- Carries one front motor of a small four-rotor aircraft; one on each side, 6,000 a year.
- Datum: aircraft centre, x outward, y to the nose, in mm. Motor axis at (67.3, 30).
- Motor: flat base with four M2 threads on a 12 mm circle, 2.5 deep. A 4 mm screw head in its centre must be reachable from below.
- Inboard, two flat plates clamp the arm; the upper ends near x = 23, the lower near x = 25. Their M2 screws pass at (20, 14.8), (12, 23.8) and (11.5, 0).
- The rear arm fills the same layer behind y = 0 and shares the last screw.
- Screw heads of 3.5 mm sit in this layer at (18, 0) and (0, 18). Another must pass through at (10, 10).
- A rubber foot is pushed onto the outer end and needs a hold.
- Load: 4.3 N upward at the motor, with 33 mN·m of torque.

The arm is a flat cantilever, so I rout it from phenolic laminate with the fibres along the shank. Every hole goes straight through, and the same piece turned over serves the other side.

At 3.5 mm thick and 9.2 mm wide at the root, the section modulus is 18.8 mm³. The thrust acts 44 mm away, giving 189 N·mm and 10 MPa, against some 100 MPa for the sheet. Toward the motor the shank narrows to 8 mm, as the moment falls.

The motor seat widens to 13.6 mm, which leaves at least 1.3 mm outside the screw holes. A 4.5 mm centre hole admits the key for the shaft screw. Beyond the seat the edge dips to 13.0 mm and swells to 13.7, so the foot has ears to hook behind.

The root spreads to take its three screws and ends on the joint line with the rear arm, where the shared screw sits half in each. A 3.8 mm hole passes the extra screw head.

The model, in FreeCAD:

```python
"""Front arm, drawn as the right one: origin on the motor's axis at the underside, x outward along the shank, z up.
Screws and root corners are given from the aircraft's centre; on_arm brings them over."""

import math
import FreeCAD as App
import Part
from FreeCAD import Vector

ARM = 3.5
M2_CLEAR = 2.2
FRONT_ROOT = (20, 14.8)
WAIST_SCREW = (11.5, 0)
FRONT_POST = (12, 23.8)
SMALL_PATTERN = 20
ACCESS_HOLE = 3.8
FRONT_MOTOR = (67.3, 30)
SHANK = [(-11, 4, 10), (-5.5, 6.8, 5), (3, 6.8, 5), (6.3, 6.5, 3), (9, 6.9, 1.5), (17, 1.6, 1.5)]
ROOT_HALF_WIDTH = 4.6
FRONT_SHANK = 44
FRONT_ARM_ROOT = [(14.8, 21.8, 2), (14.8, 26.6, 2.5), (9, 26.6, 2.5), (4.5, 13, 2), (4.5, 5, 2), (8, 0.05, 1), (14.6, 0.05, 0), (18.7, 7.8, 8)]
MOTOR_CIRCLE, SHAFT_HOLE = 12, 4.5  # the standard 4 x M2 on a 12 mm circle


def outline(corners):
    """A face through rounded corners."""
    points = [Vector(x, y, 0) for x, y, _ in corners]
    bends = []
    for i, (_, _, radius) in enumerate(corners):
        corner = points[i]
        back = (points[i - 1] - corner).normalize()
        ahead = (points[(i + 1) % len(points)] - corner).normalize()
        half = back.getAngle(ahead) / 2
        reach = radius / math.tan(half)
        middle = corner + (back + ahead).normalize() * (radius / math.sin(half) - radius)
        bends.append((corner + back * reach, middle, corner + ahead * reach, radius))
    edges = []
    for i, (start, middle, end, radius) in enumerate(bends):
        edges.append(Part.LineSegment(bends[i - 1][2], start).toShape())
        if radius:
            edges.append(Part.Arc(start, middle, end).toShape())
    return Part.Face(Part.Wire(edges))


def heading(root, motor):
    return math.degrees(math.atan2(motor[1] - root[1], motor[0] - root[0]))


FRONT_SWEEP = heading(FRONT_ROOT, FRONT_MOTOR)
motor = FRONT_MOTOR
sweep = FRONT_SWEEP
shank = FRONT_SHANK
root = FRONT_ARM_ROOT
holes = (FRONT_ROOT, FRONT_POST)


def on_arm(x, y):
    turned = App.Rotation(Vector(0, 0, 1), -sweep).multVec(Vector(x - motor[0], y - motor[1], 0))
    return turned.x, turned.y


def hole(x, y, diameter):
    return Part.makeCylinder(diameter / 2, ARM + 2, Vector(x, y, -1))


edge = [(-shank, ROOT_HALF_WIDTH, 5), *SHANK]
corners = [(s, -t, r) for s, t, r in edge] + edge[::-1] + [(*on_arm(x, y), r) for x, y, r in root]
piece = outline(corners).extrude(Vector(0, 0, ARM))

cutters = [hole(0, 0, SHAFT_HOLE)]
for angle in (45, 135, 225, 315):
    a = math.radians(angle)
    cutters.append(hole(MOTOR_CIRCLE / 2 * math.cos(a), MOTOR_CIRCLE / 2 * math.sin(a), M2_CLEAR))
for x, y in (*holes, WAIST_SCREW):  # the waist screw keys the front and the rear arm together
    cutters.append(hole(*on_arm(x, y), M2_CLEAR))
cutters.append(hole(*on_arm(SMALL_PATTERN / 2, math.copysign(SMALL_PATTERN / 2, motor[1])), ACCESS_HOLE))

result = piece.cut(cutters).removeSplitter()
Part.show(result)
```
